- One half of a charging plug's handle, gripped by hand.
- Datum: mating face centre; s rearward along the centreline, straight to 99, then 37° on R60 away from the key flat. Halves meet in the bend's plane, mm.
- Contact carrier: neck Ø46.7, flat 16.3 from centre, s=45.2–49; flange Ø49.3, flat 17.6, to s=51.5. A seal needs 0.8 behind s=45.2. Pushes and pulls 100 N.
- Boot: needs a Ø32 opening at s=198.
- Other half: tongue 1.5 high, 2.0–2.9 below the skin. Screws 2.9×13, heads Ø5.5, enter it at (s,across), across positive towards the key flat: (78,−22), (80,17.5), (156,−17), (185,±19.5).
- Cable clamp on the other half: s=167–175, rising 9.8.
- Soft grip layer, 1.2 thick, moulded on round the bend; label 24×23 near s=61.
- Rain, falls, −10 °C.
- 2,000 yearly.

A bent tube cannot release its core, so each half is moulded separately and drawn square to the bend's plane. Unfilled flame-retardant PA6 is tough in a fall and bonds to a second shot of TPE.

The wall is 3 mm. The outline narrows to a radius of about 20 mm at s = 126, where the hand closes, and widens again towards the boot.

The front wall starts at s = 46, which leaves the seal its 0.8 mm, and ends at 49, where it holds the flange against a pull. A rib just behind the carrier takes the push.

Five bosses sink the screw heads to 4 mm above the joint, so 9 mm of each screw reaches the other half. A rebate 1.65 mm deep receives the tongue with 0.15 mm of play.

The recess for the soft layer crosses this rebate. Only about 0.65 mm of PA6 remains there, backed by the TPE: the shell's weakest edge.

The model, in CadQuery:

```python
"""Upper shell."""

from math import acos, cos, degrees, radians, sin
import cadquery as cq

SIDES = (-1, 1)
NOSE_D = 50.7
NOSE_FLAT = 18.3
SHELL_START, CARRIER_END, SHELL_END, SHELL_T, INLAY_T = 46, 51.5, 198, 3, 1.2
NECK = -2
FLANGE = -0.7
BEND_AT, BEND_R, BEND = 99, 60, 37
SHELL_RADII = [28.1, 28.2, 28.2, 28, 27.4, 26.2, 24.6, 23.1, 21.8, 20.7, 20.1, 20.2, 20.8, 21.6, 22.6, 23.6, 24.3, 24.7, 24.9, 24.8]  # at even steps along the spine
SHELL_FLAT = 21.5
SHELL_SCREWS, SCREW_SEAT = [(78, -22), (80, 17.5), (156, -17), (185, -19.5), (185, 19.5)], 4  # along, across
INLAY = [(-154, -30), (-123, -24.5), (-107, -14.5), (-101, 14), (-101, 40), (-175, 20), (-157, -12)]
LABEL_AT, LABEL_SIZE, LABEL_R = (-61.5, -5), (24, 23), 27.3
BOOT_NECK = 32


def along_bend(s, start, radius, angle):
    """The place s along a line that runs toward -x and then bends toward -y."""
    arc = min(max(s - start, 0), radius * radians(angle))
    turn = cq.Location((0, 0, 0), (0, 0, 1), degrees(arc / radius))
    return cq.Location((-start, -radius, 0)) * turn * cq.Location((start + arc - s, radius, 0))


def spine(s):
    return along_bend(s, BEND_AT, BEND_R, BEND)


def pin_hole(d, length):
    return cq.Workplane("XY").cylinder(length, d / 2).rotate((0, 0, 0), (0, 1, 0), 90)


def turned(*profile):
    """A solid of revolution about z from (radius, z) corners."""
    return cq.Workplane("XZ").polyline(profile).close().revolve(360, (0, 0, 0), (0, 1, 0))


def keyed(out, start, end, lean=0):
    """The nose's outline, grown by out, from start to end behind the plug's face; lean drafts the flat to both sides."""
    radius, flat = NOSE_D / 2 + out, NOSE_FLAT + out
    corner = radians(lean) + acos(flat / radius)
    x, y = radius * cos(corner), radius * sin(corner)
    return (
        cq.Workplane("YZ", origin=(-start, 0, 0))
        .moveTo(x, -y)
        .lineTo(flat / cos(radians(lean)), 0)
        .lineTo(x, y)
        .threePointArc((-radius, 0), (x, -y))
        .close()
        .extrude(start - end)
        .edges("|X")
        .filter(lambda e: abs(e.Center().z) > 1)
        .fillet(8 + out)
    )


def grip(wall=0):
    """Half of the plug's handle; with a wall, what lies that far under its skin, running past the ends and the parting."""
    sections = []
    past, over = (4, 0.5) if wall else (0, 0)
    angles = [radians(-past + k * (180 + 2 * past) / 18) for k in range(19)]
    for k, radius in enumerate(SHELL_RADII):
        s = SHELL_START - over + k * (SHELL_END - SHELL_START + 2 * over) / (len(SHELL_RADII) - 1)
        flat = SHELL_FLAT + (k / 4) ** 2
        reach = [((radius - wall) ** -20 + (max(cos(a - radians(2)), 0) / (flat - wall)) ** 20) ** -0.05 for a in angles]
        points = [
            cq.Vector(*(spine(s) * cq.Location((0, r * cos(a), r * sin(a)))).toTuple()[0])
            for r, a in zip(reach, angles)
        ]
        skin = cq.Edge.makeSpline(points, parameters=[float(i) for i in range(19)])
        sections.append(cq.Wire.assembleEdges([skin, cq.Edge.makeLine(points[-1], points[0])]))
    return cq.Solid.makeLoft(sections)


def inlay_field():
    return (
        cq.Workplane("XY", origin=(0, 0, -3))
        .polyline(INLAY)
        .close()
        .extrude(35)
        .edges("|Z")
        .fillet(7)
    )


SHELL_BOSSES = [spine(s) * cq.Location((0, across, 0)) for s, across in SHELL_SCREWS]


def shell(fitting):
    """A half shell with its ribs, its inlay's recess and the given boss at each screw."""
    room = cq.Workplane(obj=grip(SHELL_T))
    for s, thick in ((SHELL_START, 2 * SHELL_T), (CARRIER_END + 1.5, 2.2), (SHELL_END, 2 * SHELL_T)):  # end walls, and the rib behind the carrier
        place = spine(s) * cq.Location((0, 0, -3))
        room = room.cut(cq.Workplane(cq.Plane(place)).rect(thick, 70).extrude(35, taper=-0.7))
    for place in SHELL_BOSSES:
        room = room.cut(fitting.val().moved(place))

    half = cq.Workplane(obj=grip()).cut(inlay_field().cut(grip(INLAY_T))).cut(room)
    for out, start, end in ((NECK + 0.1, SHELL_START - 1, CARRIER_END), (FLANGE + 0.1, SHELL_START + SHELL_T, CARRIER_END + 0.1), (-6, CARRIER_END, CARRIER_END + 4)):
        half = half.cut(keyed(out, start, end, 1))
    half = half.cut(pin_hole(BOOT_NECK, 2 * SHELL_T + 2).val().moved(spine(SHELL_END)))
    # drafted tail face with an eased edge
    tail = turned((15, -0.5), (26, -0.5), (26, 3.5), (23, 0.8), (15, 0.05))
    return half.cut(tail.val().moved(spine(SHELL_END) * cq.Location((0, 0, 0), (0, 1, 0), 90)))


def seam_prism(wall, height):
    """The grip's section at the parting, that far under its skin, raised to a height."""
    face = cq.Workplane(obj=grip(wall)).section().faces().val()
    return cq.Workplane(obj=cq.Solid.extrudeLinear(face, cq.Vector(0, 0, height)))


def tongue(play):
    """Along both seams of the shells; with play, its groove."""
    band = seam_prism(SHELL_T - 1 - play, 1.5 + play)
    for s in (SHELL_START, SHELL_END):
        band = band.cut(cq.Workplane(cq.Plane(spine(s))).rect(5 - 2 * play, 70).extrude(1.5 + play))
    return band.cut(seam_prism(SHELL_T - 0.1 + play, 1.5 + play))


def label_field(radius, grow):
    return (
        cq.Workplane("XY")
        .center(*LABEL_AT)
        .rect(LABEL_SIZE[0] + grow, LABEL_SIZE[1] + grow)
        .extrude(35)
        .edges("|Z")
        .fillet(2)
        .cut(pin_hole(2 * radius, SHELL_END))
    )


boss = turned((0, -3), (5, -3), (5.5, 27), (0, 27))
screw = turned((0, -1), (1.6, -1), (1.6, SCREW_SEAT), (3.3, SCREW_SEAT), (3.8, 30), (0, 30))

half = shell(boss)
for place in SHELL_BOSSES:
    half = half.cut(screw.val().moved(place))

result = half.cut(label_field(LABEL_R, 0.6)).cut(tongue(0.15))
```
